Two flat guard frames, one above and one below a quadcopter's propellers, are held 105 mm apart at their edges by this part, which meets each frame at a lug at least 9 mm wide, 3 mm thick, with a 3.2 mm hole on the part's axis. If the aircraft strikes something sideways, 30 N acts on it 80 mm above the lower frame, just below the height where propeller tips pass 8.4 mm from its axis. It is taken off at the roadside with hand tools, works outdoors in dry weather, and 160 are needed a year.

The part must keep a fixed length, take a side blow and stay out of the blades' way. A plain round post does this. I turn it from aluminium 7075 bar, 5 mm in diameter and 105 mm long, with an M3 thread 7 mm deep in each end.

The thread sets the diameter: 5 mm leaves a 1 mm wall round it. The tip clearance is then 8.4 − 2.5 = 5.9 mm.

Taken as hinged at both ends, the post sees 30 x 80 x 25 / 105 = 571 N mm, which is 47 MPa in the solid section. It bends 30 x 80² x 25² / (3 x 71,000 x 30.7 x 105) = 0.17 mm. The frames' own movement comes on top of that.

A thin-walled tube would need a threaded insert at each end. Both ends are alike, so the post can't be fitted upside down, and their edges are chamfered 0.3 mm.

The model, in CadQuery:

```python
"""Cage post."""

import cadquery as cq

M3 = 3
M3_PITCH = 0.5
CAGE_H = 105
CAGE_POST_D, POST_CHAMFER = 5, 0.3  # this post's diameter and the chamfer
POST_THREAD, POST_HOLE = 7, 18  # depth of thread and of its hole

part = (
    cq.Workplane("XY")
    .circle(CAGE_POST_D / 2)
    .extrude(CAGE_H)
    .faces("<Z or >Z")
    .edges()
    .chamfer(POST_CHAMFER)
)

for end in ("<Z", ">Z"):
    part = part.faces(end).workplane().cboreHole(M3 - M3_PITCH, M3, POST_THREAD, POST_HOLE)

result = part
```
